The driver of a rodless cylinder needs a cover at each end that also holds a sprung wiper. It must go on and come off without tools other than a screwdriver. 20,000 a year.

Heights are from the bore's axis, depths from the driver's end face. The driver is 19 mm wide and 35 high; the barrel's top is at 17. The end face has a pocket 7.5 wide and 6.6 deep, from 20.8 to 33.25 high, and two 3 mm holes, 7 deep, at ±6.6 and 30 high. Behind the pocket runs a tunnel, 12 wide, its roof at 24; pocket and tunnel are open below. A recess 1 mm deep and 11.6 wide crosses the roof from 16.7 to 21.7 deep. A steel strip passes under the pocket with its top at 17 and rises further in, to 21.3 at most.

The wiper's stem is 3.7 mm square, 2.9 deep, its top at 26.45, with a 1.6 mm wide barb facing inward at 24.55. Its spring, 3.6 mm across, takes 5.55 mm above it and pushes with 3.5 N.

Snap hooks need a tough, springy plastic, and the wiper's stem needs a smooth guide; acetal serves for both.

The plate is 2 mm thick, as wide as the driver, and stops 0.6 mm above the barrel. Two studs, 6 mm long, locate it in the driver's holes. On its back a housing, 7.2 mm wide and 6.3 mm deep, fills the pocket. It contains a square well, open below, that guides stem and spring up to a roof at 32 mm. A window in its rear wall catches the wiper's barb, so wiper and spring stay in the cover when it comes off.

Two hooks run under the tunnel's roof and catch 10.5 mm beyond the housing. They are 1.2 mm thick and must bend 0.7 mm to pass: 1.5 × 1.2 × 0.7 / 10.5² = 1.1% strain, which acetal takes repeatedly. Bent, they still clear the strip. Their catching faces slope slightly, so the cover can be prised off.

Two slides in the mould form the well and those faces.

CAD program (build123d, mm):

```python
"""Driver cover. Its back lies on the driver's end at y = 0; two studs locate it, and two hooks hold it until it is prised off.
It brings its wiper and spring with it, captive in the housing."""

import math
from build123d import *

LEAD_IN = 0.3
HEIGHT = 63
AXIS_Z = 28
BARREL_H = 45
TOP_UP = BARREL_H - AXIS_Z
DRAFT = 1
DRIVER_W = 19
DRIVER_R = 1
DRIVER_UP = HEIGHT - AXIS_Z
TUNNEL_UPS = (20.8, 24)
COVER_T, COVER_UP = 2, TOP_UP + 0.6
HOUSING_W = 7.2
HOUSING_L = 6.3
HOUSING_UPS = (20.6, 33.1)
WELL_W, WELL_Y, SPRING_UP, LATCH_W, LATCH_UP = 4, -2.9, 32, 2, 24.1  # the wiper's guide, and the edge that its barb catches
STUD_X, STUD_UP, STUD_D, STUD_L = 6.6, 30, 3, 6
HOOK_X, HOOK_W, HOOK_T, HOOK_L, BARB, BARB_L, BARB_RAMP = 2.5, 1.8, 1.2, 10.5, 0.75, 2.5, 0.25
HOOK_UP = TUNNEL_UPS[1] - 0.05
ABOVE = (Align.CENTER, Align.CENTER, Align.MIN)


def across(y):
    """The sketch plane (x, z) at y; its normal points to -y."""
    return Plane.XZ.offset(-y)


def slope(degrees):
    return math.tan(math.radians(degrees))


def patch(width, low, high, x=0, radius=0, mode=Mode.ADD):
    """A rectangle in the open sketch, centred on x, from low to high."""
    with Locations((x, (low + high) / 2)):
        if radius:
            RectangleRounded(width, high - low, radius, mode=mode)
        else:
            Rectangle(width, high - low, mode=mode)


def outline(points, mode=Mode.ADD):
    """A polygon in the open sketch, whichever way round its corners are listed."""
    turn = sum(a[0] * b[1] - a[1] * b[0] for a, b in zip(points, [*points[1:], points[0]]))
    Polygon(*(points if turn > 0 else points[::-1]), align=None, mode=mode)


def wiper_well():
    """The square guide for wiper and spring in a driver cover, open below."""
    with BuildPart() as well:
        with BuildSketch(Plane.XY.offset(SPRING_UP)):
            with Locations((0, WELL_Y)):
                RectangleRounded(WELL_W - 0.1, WELL_W - 0.1, 0.2)
        extrude(amount=HOUSING_UPS[0] - SPRING_UP, taper=-0.5)
    return well.part


top, root, lean = HOOK_UP, 1 - HOUSING_L, (HOOK_L + BARB_L) * slope(0.6)
catch = -HOUSING_L - HOOK_L
with BuildPart() as hook:
    with BuildSketch(Plane.YZ):
        outline([(root, top), (catch, top), (catch - BARB_RAMP, top + BARB), (catch - BARB_RAMP - 0.4, top + BARB),
                 (catch - BARB_L, top - 0.2), (catch - BARB_L, top - HOOK_T + lean), (root, top - HOOK_T)])
    extrude(amount=DRIVER_W)
    with BuildSketch():
        with Locations((HOOK_X, 0)):
            outline([(HOOK_W / 2, root), (-HOOK_W / 2, root), (lean - HOOK_W / 2, catch - BARB_L), (HOOK_W / 2 - lean, catch - BARB_L)])
    extrude(amount=DRIVER_UP, mode=Mode.INTERSECT)
with BuildPart() as cover:
    with BuildSketch(across(0)):
        patch(DRIVER_W, COVER_UP, DRIVER_UP, radius=DRIVER_R)
    extrude(amount=-COVER_T, taper=DRAFT)
    fillet(cover.faces().sort_by(Axis.Y)[-1].edges(), 0.5)
    with Locations(across(0)), Locations((STUD_X, STUD_UP), (-STUD_X, STUD_UP)):
        Cone(STUD_D / 2 - 0.02, STUD_D / 2 - 0.1, STUD_L, align=ABOVE)
    chamfer(cover.edges().group_by(Axis.Y)[0], LEAD_IN)
    with BuildSketch(across(0)) as housing:
        patch(HOUSING_W, *HOUSING_UPS)
        fillet(housing.vertices().group_by(Axis.Y)[-1], 1.5)
    extrude(amount=HOUSING_L, taper=0.6)
    add([hook.part, hook.part.mirror(Plane.YZ)])
    add(wiper_well(), mode=Mode.SUBTRACT)
    with BuildSketch(across(-HOUSING_L)):  # window for the wiper's barb
        patch(LATCH_W, LATCH_UP, LATCH_UP + 2 * LATCH_W)
    extrude(amount=-HOUSING_L - WELL_Y, taper=0.6, mode=Mode.SUBTRACT)

result = cover.part
```
